An electric press drive needs a permanent plate with its ratings, readable from above, on top of its painted aluminium housing. Two M4 threads, 8 deep and 58 apart across the housing, are ready for M4 x 8 button-head screws with 7.6 mm heads. The flat there is 170 wide, and 60 mm are free along the housing to each side of the threads; it sees factory dust, grease and wiping, and 150 are needed every year.

Nothing loads this plate, so it only has to stay legible and flat. I cut it by laser from 1.5 mm aluminium 5052-H32, tumble the edges and anodise it against grease and cleaning. That alone would leave it blank, without the ratings that it is there to show. So I have them printed into the anodised layer of the upper face while its pores are open, in black letters 3 mm high, and the layer sealed over them, so that wiping doesn't take them off.

It measures 72 across the housing by 38 along it. Between the two screw heads that leaves 50 by 38 mm for text. The holes are 4.5, with 4.7 mm of metal to the plate's ends, and the corners are rounded by 3 so that a cloth doesn't catch. Under a 1.5 mm plate the M4 x 8 screws still have 6.5 mm of thread in the housing.

The model, in OpenSCAD:

```openscad
// Rating plate.

$fn = 96;

M4_CLEARANCE = 4.5;
LABEL = [38, 72, 3];  // width, height, corner radius
LABEL_T = 1.5;
LABEL_SCREW_PITCH = 58;
eps = 0.01;

module rounded_rectangle(width, height, r) {
    offset(r = r)
        square([width - 2 * r, height - 2 * r], center = true);
}

difference() {
    linear_extrude(height = LABEL_T)  // the ratings are printed into the upper face's anodised layer before it is sealed
        rounded_rectangle(LABEL[0], LABEL[1], LABEL[2]);

    for (y = [-LABEL_SCREW_PITCH / 2, LABEL_SCREW_PITCH / 2])
        translate([0, y, -eps])
            cylinder(d = M4_CLEARANCE, h = LABEL_T + 2 * eps);
}
```
